An antenna mast on a vehicle's hood is a 22 mm aluminium tube, glued into the 30 mm steel collar of its foot. Crews aim the mast by gripping it just above the collar, often with gloves. The joint there must also be kept from standing water.

Datum: the collar's top face, with z along the mast.
- The part slides down over the tube and rests on the collar.
- Grip at least 120 mm long, thicker than the bare tube.
- Water must run off outside the collar.
- The antenna starts at z = 1,421.
- It must not slip or turn on the tube.
- Sun, rain, -30 to +50 °C.
- 150 a year; no mould will be made.

A tapered sleeve serves as grip and as rain cover. Without a mould, and at 150 a year, it is printed in black PA12 powder, which needs no supports and no paint.

The bore is 22.4 mm. That leaves 0.2 mm all round the tube for glue, which stops the sleeve from slipping and seals the gap.

The foot is 42 mm across, so it stands out 6 mm past the collar, and water drips off clear of the joint. From there the outside narrows to 32 mm at z = 144, a thickness that a gloved hand can turn. The last 6 mm taper down to 27 mm, so the top has only a narrow rim on which water could stand.

It is 150 mm long, which gives a whole hand its hold. The shape is round throughout, so it can be glued on at any angle.

The model, in build123d:

```python
"""Short mast sleeve."""

from build123d import *

UP = (0, 0, 1)


def facing(at, z, x=None):
    """A place with its z axis, and its x axis if that matters."""
    return Location(Plane(origin=at, z_dir=z, x_dir=x))


def outline(points, radius=0):
    """A sketch of straight lines. A third number rounds that corner; radius rounds the others."""
    with BuildSketch(mode=Mode.PRIVATE) as sketch:
        with BuildLine():
            Polyline(*[p[:2] for p in points], close=True)
        make_face()
        for p in points:
            if r := p[2] if len(p) > 2 else radius:
                fillet(sketch.vertices().sort_by_distance((*p[:2], 0))[0], r)
    return sketch.face()


def turned(profile, axis=UP, at=(0, 0, 0), mode=Mode.ADD):
    """Revolves a profile of (radius, length) points about an axis."""
    revolve(facing(at, axis) * (Plane.XZ * outline(profile)), Axis(at, axis), mode=mode)


MAST_D = 22
SLEEVE_LENGTHS = (150, 270)
length = SLEEVE_LENGTHS[0]

with BuildPart() as part:
    turned([(MAST_D / 2 + 0.2, 0), (21, 0), (16, length - 6), (13.5, length), (MAST_D / 2 + 0.2, length)])

result = part.part
```
